Inside a drone's motor pod, a controller's fan must not breathe its own warm air. Please design the partition between the two air spaces.

It lies on the flat lid of the controller's fins. Take x and z on that lid from the pod's centre. The lid covers x −26 to 39, z ±42. A fan 60 mm square with 4 mm corners stands on it, centred at x 8, z 0. The moulded cover comes down over everything afterwards. At 2.5 mm above the lid its inside walls are at x −44.4 and 54.3 and at z ±48.0, with 7 mm corners. The wall at x −44.4 slopes: it comes 1.3 mm further in with each millimetre above the lid. The others are nearly upright. A round screw boss of the cover, 13.5 mm across, passes through at x 46, z 0.

The cover varies by a few tenths and vibrates in flight. The air is up to 50 K above outside, and damp. 480 a year.

The partition has to seal against a moulded wall that varies and shakes, so it is soft: closed-cell foam, 3 mm thick, self-adhesive on the side that meets the lid. Closed cells take up no water. It is laser-cut from sheet, which needs no tool.

The outline is 99.4 × 96.9 mm, 0.4 mm larger on every edge than the cover's inside at 2.5 mm above the lid, so the cover squeezes it as it goes on. The sloping wall touches only the upper 0.8 mm of the foam's edge: it presses in 1.0 mm at the top, and stands 2.8 mm clear at the lid. The seal there is that upper rim. The opening for the fan is the fan's own size.

At the screw boss, closed bridges of foam would be only 1.4 and 2 mm wide and would tear. I cut the ring open there with a 6 mm gap, and a 13.3 mm round hole grips the boss. Two leaks of about 1.5 × 6 mm remain beside the boss, which I accept.

CAD program (CadQuery, mm):

```python
"""Fan baffle. Sticks to the fins' lid round the fan and is squeezed by the moulded cover: the fan's fresh air lies on one side of it and the warm air on the other.
Drawn flat: z = 0 is the face that sticks to the lid, x is the brief's x, and y runs along the brief's z."""

import cadquery as cq

WELL_D = 8.5
MOUNT_W = 92
ESC_FLANGE = 4
FIN_H = 20
FAN_X = 8
FAN = 60
WING_ROWS = [(46, -77, 57.5, 108), (52, -75, 57.3, 107), (80, -39, 56.5, 98), (99, -13, 41, 90), (103, -7, 35, 82)]  # the cover's outside: distance from the pod's centre square to the lid, back, front, height
WING_EDGE, SKIN = 9, 2
BAFFLE_T = 3
BAFFLE_SQUEEZE = 0.4
WING_SCREWS = [(-64, -27), (-64, 27), (46, 0)]
FIN_ROOT = MOUNT_W / 2 + ESC_FLANGE
FIN_LID = FIN_ROOT + FIN_H + 1

a, b = WING_ROWS[1:3]
_, back, front, high = [u + (v - u) * (FIN_LID + BAFFLE_T - 0.5 - a[0]) / (b[0] - a[0]) for u, v in zip(a, b)]
back, front = back + 1.5 * SKIN - BAFFLE_SQUEEZE, front - 1.2 * SKIN + BAFFLE_SQUEEZE

window = (
    cq.Workplane("XY")
    .center(FAN_X, 0)
    .rect(FAN, FAN)
    .extrude(BAFFLE_T)
    .edges("|Z")
    .fillet(4)
)
# the ring is cut open at the cover's screw boss
boss = (
    cq.Workplane("XY")
    .pushPoints(WING_SCREWS[-1:])
    .circle(WELL_D / 2 + SKIN + BAFFLE_SQUEEZE)
    .extrude(BAFFLE_T)
)
gap = (
    cq.Workplane("XY")
    .pushPoints(WING_SCREWS[-1:])
    .rect(3 * WELL_D, 6)
    .extrude(BAFFLE_T)
)
baffle = (
    cq.Workplane("XY")
    .center((back + front) / 2, 0)
    .rect(front - back, high - 2 * (SKIN - BAFFLE_SQUEEZE))
    .extrude(BAFFLE_T)
    .edges("|Z")
    .fillet(WING_EDGE - SKIN + BAFFLE_SQUEEZE)
    .cut(window)
    .cut(boss)
    .cut(gap)
)

result = baffle
```
